The drone lands on stubble, often still drifting forward, on two runners. Design one runner.

- Datum: the runner's axis, x forward, mm.
- Two leg joints grip it, each an eye 10 long with a 6.1 bore, centred at x = -28 and x = 80. A level 2 mm cross pin fixes each eye.
- Rubber sleeves, 6.1 bore and 12 long, sit at x = -42 and x = 94.
- A push-on cap 6 to 7 deep closes the tail.
- In a hard landing each leg pushes down with 52 N, and a stone may lie anywhere under the runner.
- The front must ride over stalks and not dig in.
- Ten a year; weight matters.

A stone midway between the legs takes the load of both: 104 N on a 108 mm span gives 104 × 108 / 4 = 2,800 N mm. A 6 mm tube with 0.8 mm walls has a section modulus of 15 mm³, so it sees 186 MPa. A stone under the tail's end that takes one leg's 52 N, 60 mm behind the rear eye, gives 207 MPa. 6061-T6 yields at about 275 MPa.

The eyes set the 6 mm outside diameter. The front is bent up by 40° on a 35 mm radius and ends in a 12 mm straight, which lifts the tip's axis by 16 mm so that it rides over stalks. The bend starts at x = 105, 5 mm clear of the front sleeve.

The tail stays straight, because every eye and sleeve has to be slid on from there. The pins' 2.05 mm holes run level, near the neutral axis when the runner bends up and down, where they cost little strength.

The part in build123d (millimetres):

```python
"""Skid."""

from build123d import *

DOWEL_SLIP = 2.05
SKID_D = 6
SKID_WALL = 0.8
SKID_TAIL, SKID_BEND_X, SKID_BEND_R, SKID_BEND, SKID_TIP_L = -88, 105, 35, 40, 12
SWEEP = 26
LEG_X = 54
BOTTOM = (Align.CENTER, Align.CENTER, Align.MIN)
CUT = Mode.SUBTRACT


def bore(at, along, d, depth):
    """In the open part, a round hole."""
    with Locations(Plane(at, z_dir=along)):
        Cylinder(d / 2, depth, align=BOTTOM, mode=CUT)


with BuildPart() as skid:
    with BuildLine(Plane.XZ) as path:
        run = Line((SKID_TAIL, 0), (SKID_BEND_X, 0))
        bend = CenterArc((SKID_BEND_X, SKID_BEND_R), SKID_BEND_R, -90, SKID_BEND)
        PolarLine(bend @ 1, SKID_TIP_L, SKID_BEND)
    with BuildSketch(Plane.YZ.offset((run @ 0).X)):
        Circle(SKID_D / 2)
        Circle(SKID_D / 2 - SKID_WALL, mode=CUT)
    sweep(path=path.wire())
    for x in (SWEEP - LEG_X, SWEEP + LEG_X):
        bore((x, -SKID_D, 0), (0, 1, 0), DOWEL_SLIP, 2 * SKID_D)

result = skid.part
```
